Water jets must not get between a motor's rear plate and the cover over its encoder, where the faces reach about 115 °C. The plate is 89 mm over its flats with the corners notched to 57.2 mm, and has a round lip of 76.2 mm about the shaft's axis; the cover stands on four metal feet of 11 mm diameter at (±25, ±40.5) from that axis, which hold the two faces 1.15 mm apart, give or take 0.05 mm. One seal per motor makes 12,000 a year, and the cover is taken off for service.

The gap is fixed by metal, so the thickness decides the squeeze. Silicone sheet of 1.5 mm is squeezed by 0.35 mm, or 23%. With the sheet 0.15 mm off and the feet 0.05 mm off, it stays between 11 and 33%. Silicone stands the 115 °C, and a soft grade keeps the load on the cover's screws low.

The seal is flat, so a steel-rule die cuts it with no mould. Its outline follows the plate. The 76.6 mm bore drops over the lip with 0.2 mm all round, which centres it while the cover goes on. Round each foot it is cut back to R5.9, 0.4 mm clear, so that no rubber gets under the metal. These cuts open to the outside, so the cover's screws lie beyond the seal. The narrowest band left, between bore and foot, is 3.4 mm.

The part in CadQuery (millimetres):

```python
"""Cover gasket."""

import math
import cadquery as cq

BODY_W = 89  # over the housing's flats
ARM_W = 57.2  # width of a flat, between the corner notches
NOTCH_R = 5
ARM_R = 2.5
LIP_D = 76.2
GASKET_T = 1.5
GASKET_IN_D = LIP_D + 0.4
FOOT_R = 5.5
COVER_SCREW_X, COVER_SCREW_Y = 25, 40.5


def corners(x, y):
    return [(x, y), (-x, y), (-x, -y), (x, -y)]


COVER_SCREWS = corners(COVER_SCREW_X, COVER_SCREW_Y)


def body_section(height):
    """A square with its corners notched, so that a key reaches the mounting bolts."""
    return (
        cq.Workplane("XY")
        .rect(BODY_W, ARM_W)
        .extrude(height)
        .union(cq.Workplane("XY").rect(ARM_W, BODY_W).extrude(height))
        .edges("|Z")
        .filter(lambda e: math.hypot(e.Center().x, e.Center().y) > BODY_W / 2)
        .fillet(ARM_R)
        .edges("|Z")
        .filter(lambda e: math.hypot(e.Center().x, e.Center().y) < BODY_W / 2)
        .fillet(NOTCH_R)
    )


def gasket_outline(height):
    """The body's section, cut back round the cover's feet."""
    feet = cq.Workplane("XY").pushPoints(COVER_SCREWS).circle(FOOT_R + 0.4).extrude(height)
    return (
        body_section(height)
        .cut(feet)
        .edges("|Z")
        .filter(lambda e: math.dist((abs(e.Center().x), abs(e.Center().y)), COVER_SCREWS[0]) < FOOT_R + 0.5)
        .fillet(0.5)
    )


gasket = gasket_outline(GASKET_T).cut(
    cq.Workplane("XY").circle(GASKET_IN_D / 2).extrude(GASKET_T)
)

result = gasket
```
